The core sits between shaft and magnets in a four-pole rotor. It has to close the magnetic path behind the magnets and carry their torque, 0.15 N m at peak, to the shaft without glue.

The shaft's seat is 6.025 across and runs through the whole core, which is pushed on from the rear. The four magnets are flat underneath, 11.8 wide and 25.8 long, with round backs. They lie 90 degrees apart under a sleeve of 18.9 bore, and are 3.45 thick in the middle. A ring at each end closes the rotor, and the magnets should have 0.1 to spare at either end. The sleeve presses the magnets inwards. Our presses for this job stop at 7 kN. Plan for 3,000 a year.

Flat-bottomed magnets on a square can't slip round, so the flats carry the torque and no glue is needed. Under an 18.9 sleeve, 3.45 of magnet leaves 12 across the flats, which is a size of drawn square bar. Free-cutting steel conducts the magnetic field and drills cleanly. The bar is sawn, then drilled, relieved and reamed in a square collet, and faced to 26 long, which gives the magnets their 0.1 at each end.

The bore is 6.0, so it grips the 6.025 seat. Torque alone needs only 0.15 / 0.003 = 50 N at the shaft's surface. Gripping over the full length would take about 2.6 times the pressing force, so only the rear 10 mm grips, for an estimated force just under 7 kN. The rest is relieved to 6.2 and slides over the seat freely until the gripping part reaches it.

The model, in build123d:

```python
"""Rotor core. It grips the shaft over its rear part only, which keeps the pressing force under 7 kN."""

from build123d import *

LEAD_IN = 0.3
SEAT_D = 6
CORE_GRIP, CORE_RELIEF_D = 10, 6.2
CORE_SQUARE = 12
CORE_L = 26
LOW = (Align.CENTER, Align.CENTER, Align.MIN)


def turned(*points):
    """The half section, in radius and length, of a round piece."""
    with BuildSketch(Plane.XZ) as half:
        Polygon(*points, align=None)
    return half.sketch


seat, relief = SEAT_D / 2, CORE_RELIEF_D / 2
with BuildPart() as core:
    Box(CORE_SQUARE, CORE_SQUARE, CORE_L, align=LOW)
    revolve(turned((0, 0), (seat + LEAD_IN, 0), (seat, LEAD_IN), (seat, CORE_GRIP), (relief, CORE_GRIP + 0.04),
                   (relief, CORE_L - LEAD_IN), (relief + LEAD_IN, CORE_L), (0, CORE_L)), Axis.Z, mode=Mode.SUBTRACT)

result = core.part
```
